This part is the roof and both outer walls of a six-port SFP+ cage, 85.25 x 8.95 mm inside; x runs from the mouths, z from the roof's outside, and a host board lies at z = 9.75 with 1.05 mm plated holes at x = 11.575, 21.575, 31.575, 39.075, 44.075 (near wall) and 16.575, 26.575, 36.575, 46.575 (far wall), taking up to 26 N each without solder, and 0.95 mm guide holes at 34.375. Five 0.25 mm dividers, 14.25 apart, send 2 mm tabs through the roof at x = 3, 8, 21, 28.9, 37 and 2.1 mm hooks at 13.75 and 44.35; six sink pads, 28.5 x 7.7 with a notch 3.3 long and 1 deep in the middle of each long side, slide through it at 28.9. The walls must catch 1.7 mm wide floor-plate windows at x = 15 and 24 (z 7.27 to 8.15) and rear-plate windows at x 45.67 to 46.65 (z 3.9 to 6.3), hold 0.05 mm foil ears at x = 9, and nudge out the near module, whose rear stops at 47.5; 100,000 a year.

Roof, walls, pins and catches can all come from one strip, so the cover is a progressive-die stamping in 0.25 phosphor bronze, nickel plated, with inside bend radii of 0.5 or more. The bronze is springy enough for the pins and lugs.

Each pin has an eye 1.25 wide that closes into the 1.05 hole; plain posts 0.6 wide enter the guide holes. The sink windows are 28.8 x 8, which leaves 0.15 round each pad, and two tongues in each window engage the pad and stop a module from dragging the sink along.

Lugs 0.8 long, bent out at 35°, snap into the two plates' windows. A bridge on each wall leaves 0.1 for the 0.05 foil ears. It rises too far to be stretched from the sheet, so one end is cut free.

An arm 2 wide, bent from the near wall's rear end, crosses the first port with its crest at about x = 46.3. The module presses it back 1.2.

The part in CadQuery (millimetres):

```python
"""Cover."""

import cadquery as cq
from math import copysign, cos, radians, sin, tan

PORTS, PORT_W, PORT_H, LENGTH = 6, 14, 8.95, 48.8
T, FOIL = 0.25, 0.05  # walls; EMI springs
BEND_R = 2 * T  # the least that spring bronze bears
PITCH = PORT_W + T
PORT_Y = [(i - (PORTS - 1) / 2) * PITCH for i in range(PORTS)]
DIVIDER_Y = [y + PITCH / 2 for y in PORT_Y[:-1]]
WALL_Y = PORTS * PITCH / 2  # middle of a side wall
HALF_W = WALL_Y + T / 2
EDGE_Z = T + PORT_H  # edge of the walls, under the bottom plate
HEIGHT = EDGE_Z + T
REAR_X = LENGTH - T
WALL_END = REAR_X - BEND_R
PLAY, END_PLAY = 0.05, 0.1  # beside a tab in its slot, and at its ends
CUT_W = 0.25
SLOT_W = T + 2 * PLAY
THROUGH = 20  # depth of cuts that go right through
REAR_ROW = LENGTH - T / 2
ROW_A = [REAR_ROW - x for x in (37.1, 27.1, 17.1, 9.6, 4.6)]
ROW_B = [REAR_ROW - x for x in (32.1, 22.1, 12.1, 2.1)]
SIDE_PINS = {-1: ROW_A, 1: ROW_B}  # near and far wall
SEAT_Z, SHOULDER_W = HEIGHT + FOIL + T, 2  # SEAT_Z is the host board's face; the foil and the dividers' folded tabs fit between it and the floor plate
TIP_Z, TIP_W, NECK_W = 12.5, 0.4, 0.7
EYE_Z, EYE_W, EYE_HOLE_W, EYE_HOLE_L = 10.8, 1.25, 0.65, 2  # open wherever it is wider than its hole
POST_X, POST_W, POST_Z = REAR_ROW - 14.3, 0.6, 10.9  # slim enough to find their holes
NOSE_TAB_X, TOP_TAB_X, TAB_W = 3, (8, 21, 37), 2  # laser welded flush in their slots
KICK_ROOT, KICK_Z, KICK_W = 47, 2.45, 2
KICK_CREST_X, KICK_CREST_Y = 46.4, 9.6  # a stroke of 1.2, which this bronze springs back from
KICK_PATH = [(KICK_ROOT, 0), (48.2, 0), (48.2, 1.3), (KICK_CREST_X, KICK_CREST_Y), (46.7, 10.8)]
KICK_RADII = [0.75, 0.75, 2]
KICK_SLANT_Y, KICK_TIP_Z, KICK_TIP_W = (2, 7), 1.15, 1.5  # it tapers toward the cover for an even stress
LUG_L, LUG_RISE, CATCH_PLAY = 0.8, 35, 0.2
LUG_PATH = [(-T, 0), (0, 0), (LUG_L * cos(radians(LUG_RISE)), LUG_L * sin(radians(LUG_RISE)))]
PLATE_LUG_X, PLATE_LUG_Z, PLATE_LUG_W = (15, 24), 8.05, 1.3
FLAP_LUG_X = 46.45
FLAP_LUG_Z = 5.1
FLAP_LUG_W = 2
BRIDGE_X, BRIDGE_W, BRIDGE_L = 9, 1.3, 4.6
BRIDGE_H, BRIDGE_RAMP = 0.35, 0.55  # bronze can't be stretched so far, so one end is cut free
BRIDGE_PATH = [(-T, 0), (0, 0), (BRIDGE_RAMP, BRIDGE_H), (BRIDGE_L - BRIDGE_RAMP, BRIDGE_H), (BRIDGE_L, 0)]
TONGUES = [*[((x, PLATE_LUG_Z), (0, -1), PLATE_LUG_W, LUG_L + CUT_W, LUG_PATH) for x in PLATE_LUG_X],
           ((FLAP_LUG_X, FLAP_LUG_Z), (-1, 0), FLAP_LUG_W, LUG_L + CUT_W, LUG_PATH),
           ((BRIDGE_X, (HEIGHT + BRIDGE_L) / 2), (0, -1), BRIDGE_W, BRIDGE_L + 2 * CUT_W, BRIDGE_PATH)]
PLATE_L = 30
FLANGE_X = 9.4
SINK_X, WINDOW_L, WINDOW_W, WINDOW_R = 28.9, 28.8, 8, 0.8
GUIDE_L, GUIDE_D = 3, 1  # tongues in each window, which keep the sink from being dragged along
SINK_R = 0.5
HOOK_X = (13.6, 44.2)
HOOK_W = 1.2
HOOK_NOSE = 0.9
TOOTH_W = 2


def patch(x0, x1, z0, z1, depth=T):
    """A rectangular piece of wall given by its limits."""
    return cq.Workplane("XY", origin=((x0 + x1) / 2, 0, (z0 + z1) / 2)).box(x1 - x0, depth, z1 - z0)


def bent_strip(workplane, path, radii):
    """Section of a strip whose middle follows the path, with these inside radii."""
    points = [cq.Vector(*p) for p in path]
    ways = [(b - a).normalized() for a, b in zip(points, points[1:])]
    normals = [cq.Vector(-way.y, way.x) for way in ways]

    def flat(v):
        return (v.x, v.y)

    def bends(offset):
        """Start, middle and end of each arc on one side of the strip."""
        arcs = []
        for i, r in enumerate(radii):
            p, middle_r = points[i + 1], r + T / 2
            turn = copysign(1, ways[i].cross(ways[i + 1]).z)
            reach = middle_r * tan(ways[i].getAngle(ways[i + 1]) / 2)
            start, end = p - ways[i] * reach, p + ways[i + 1] * reach
            center = start + normals[i] * (turn * middle_r)
            middle = center + (p - center).normalized() * (middle_r - turn * offset)
            arcs.append((flat(start + normals[i] * offset), flat(middle), flat(end + normals[i + 1] * offset)))
        return arcs

    h = T / 2
    outline = workplane.moveTo(*flat(points[0] + normals[0] * h))
    for start, middle, end in bends(h):
        outline = outline.lineTo(*start).threePointArc(middle, end)
    outline = outline.lineTo(*flat(points[-1] + normals[-1] * h)).lineTo(*flat(points[-1] - normals[-1] * h))
    for start, middle, end in reversed(bends(-h)):
        outline = outline.lineTo(*end).threePointArc(middle, start)
    return outline.lineTo(*flat(points[0] - normals[0] * h)).close()


def legs(pins, posts=(), flush=()):
    """What stands on a wall's edge. Shoulders seat on the host board, or lie flush in the bottom plate."""
    foot = EDGE_Z - BEND_R
    pin = (
        cq.Workplane("XZ")
        .moveTo(-NECK_W / 2, foot)
        .lineTo(NECK_W / 2, foot)
        .lineTo(NECK_W / 2, SEAT_Z)
        .threePointArc((EYE_W / 2, EYE_Z), (TIP_W / 2, TIP_Z - TIP_W))
        .lineTo(TIP_W / 2, TIP_Z - TIP_W / 2)
        .threePointArc((0, TIP_Z), (-TIP_W / 2, TIP_Z - TIP_W / 2))
        .lineTo(-TIP_W / 2, TIP_Z - TIP_W)
        .threePointArc((-EYE_W / 2, EYE_Z), (-NECK_W / 2, SEAT_Z))
        .close()
        .moveTo(0, EYE_Z)
        .ellipse(EYE_HOLE_W / 2, EYE_HOLE_L / 2)
        .extrude(T / 2, both=True)
    )
    row = cq.Workplane("XY")
    for x in pins:
        row = row.union(patch(x - SHOULDER_W / 2, x + SHOULDER_W / 2, foot, HEIGHT if x in flush else SEAT_Z))
        row = row.union(pin.translate((x, 0, 0)))
    for x in posts:
        row = row.union(patch(x - POST_W / 2, x + POST_W / 2, foot, POST_Z).edges("|Y").fillet(POST_W / 3))
    return row


def through_plate(pins):
    return [x for x in pins if x < PLATE_L]


def kick_notch():
    return patch(KICK_ROOT, LENGTH, KICK_Z - KICK_W / 2 - CUT_W, KICK_Z + KICK_W / 2 + CUT_W, THROUGH)


def kick_spring(wall_y):
    widths = [(-T, KICK_Z, KICK_W), (KICK_SLANT_Y[0], KICK_Z, KICK_W),
              (KICK_SLANT_Y[1], KICK_TIP_Z, KICK_TIP_W), (PORT_W, KICK_TIP_Z, KICK_TIP_W)]
    outline = [(y, z - w / 2) for y, z, w in widths] + [(y, z + w / 2) for y, z, w in widths[::-1]]
    blank = cq.Workplane("YZ").polyline(outline).close().extrude(LENGTH)
    spring = bent_strip(cq.Workplane("XY"), KICK_PATH, KICK_RADII).extrude(THROUGH).intersect(blank)
    return spring.translate((0, wall_y, 0))


def window():
    """A cutter for a window of the cover."""
    guides = (
        cq.Workplane("XY")
        .rarray(1, WINDOW_W, 1, 2)
        .box(GUIDE_L, 2 * GUIDE_D, THROUGH)
        .edges("|Z")
        .fillet(SINK_R)
    )
    return cq.Workplane("XY").box(WINDOW_L, WINDOW_W, THROUGH).edges("|Z").fillet(WINDOW_R).cut(guides)


def cover_top():
    """The cover between its bends, with the sinks' windows and the dividers' slots; it runs over the rear plate's edge."""
    flat = HALF_W - T - BEND_R
    tabs = [(x, TAB_W) for x in (NOSE_TAB_X, *TOP_TAB_X)] + [(SINK_X, TOOTH_W)]
    tabs += [(x + (HOOK_W - HOOK_NOSE) / 2, HOOK_W + HOOK_NOSE) for x in HOOK_X]
    top = cq.Workplane("XY").moveTo(LENGTH / 2, 0).rect(LENGTH, 2 * flat).extrude(T)
    opening = window()
    for y in PORT_Y:
        top = top.cut(opening.translate((SINK_X, y, 0)))
    for x, length in tabs:
        top = top.pushPoints([(x, y) for y in DIVIDER_Y]).rect(length + 2 * END_PLAY, SLOT_W).cutThruAll()
    return top


def side_wall(side):
    """The near (-1) or far (1) wall of the cover, with its tongues."""
    pins = SIDE_PINS[side]
    wall = (
        patch(0, WALL_END, T + BEND_R, EDGE_Z)
        .cut(patch(FLANGE_X - CATCH_PLAY, PLATE_L + CATCH_PLAY, EDGE_Z - BEND_R, EDGE_Z + T, THROUGH))
        .union(legs(pins, posts=[POST_X], flush=through_plate(pins)))
    )
    if side < 0:
        wall = wall.cut(kick_notch())
    for (x, z), (way_x, way_z), width, length, path in TONGUES:
        section = cq.Plane(origin=(x, 0, z), xDir=(way_x, 0, way_z), normal=(-side * way_z, 0, side * way_x))
        slot = cq.Workplane(section).center((length - T) / 2, 0).box(length + T, 4 * T, width + 2 * CUT_W)
        tongue = bent_strip(cq.Workplane(section), path, [BEND_R] * (len(path) - 2)).extrude(width / 2, both=True)
        wall = wall.cut(slot).union(tongue)
    return wall.translate((0, side * WALL_Y, 0))


leg = BEND_R + T
bend = bent_strip(
    cq.Workplane("YZ"), [(WALL_Y - leg, T / 2), (WALL_Y, T / 2), (WALL_Y, T / 2 + leg)], [BEND_R]
).extrude(WALL_END)

cover = cover_top().union(bend).union(bend.mirror("XZ"))
for side in (-1, 1):
    cover = cover.union(side_wall(side))
cover = cover.union(kick_spring(-WALL_Y))

result = cover
```
